Please design the nut that clamps a plastic connector in the wall of an electrical box. The connector has an M12 x 1.5 shank. From its shoulder, the thread runs from 1.6 to 11.4 mm. A rubber washer, 1.2 mm thick when squeezed, and a wall of 1 to 4 mm come first, so the nut's face lands between 2.2 and 5.2 mm. The hole in the wall may be as large as 12.5 mm.

The installer turns it with a 17 mm spanner, about a fifth of a turn past contact and under 1 N m. After that it holds against a 50 N pull. The box carries 1000 V and may heat the nut to 115 °C; class V-0 is required. Two go with each product, 1,000,000 a year.

Beside 1000 V an insulating nut is safer than a metal one, and the torque is low enough for plastic. Polycarbonate of class V-0 stands the 115 °C. At a million a year it is injection moulded, with an unscrewing core for the M12 x 1.5 thread.

- Height is 5 mm. On the thickest wall it ends 10.2 mm from the shoulder, 1.2 mm before the thread does, and it holds 5 / 1.5 = 3.3 turns.
- The hexagon is 17 mm across flats at the base, which leaves 2.5 mm of plastic outside the thread and covers a 12.5 mm hole by 2.2 mm all round when centred.
- The flats have 0.5 degree of draft, so the nut leaves the mould; the far end is only 0.09 mm narrower, and the spanner still fits.
- Corners are rounded to 0.8 mm. Both thread ends have a 0.3 mm chamfer, so the nut starts easily either way up.

CAD program (build123d, mm):

```python
"""Nut."""

from build123d import *

DRAFT = 0.5
EDGE = 0.3
THREAD_D = 12
NUT_AF = 17
NUT_R = 0.8
NUT_H = 5

with BuildPart() as nut:
    with BuildSketch() as hexagon:
        RegularPolygon(NUT_AF / 2, 6, major_radius=False)
        fillet(hexagon.vertices(), NUT_R)
    extrude(amount=NUT_H, taper=DRAFT)
    Hole(THREAD_D / 2)
    chamfer(nut.edges().group_by(Axis.Z)[-1] + nut.faces().sort_by(Axis.Z)[0].inner_wires()[0].edges(), EDGE)

result = nut.part
```
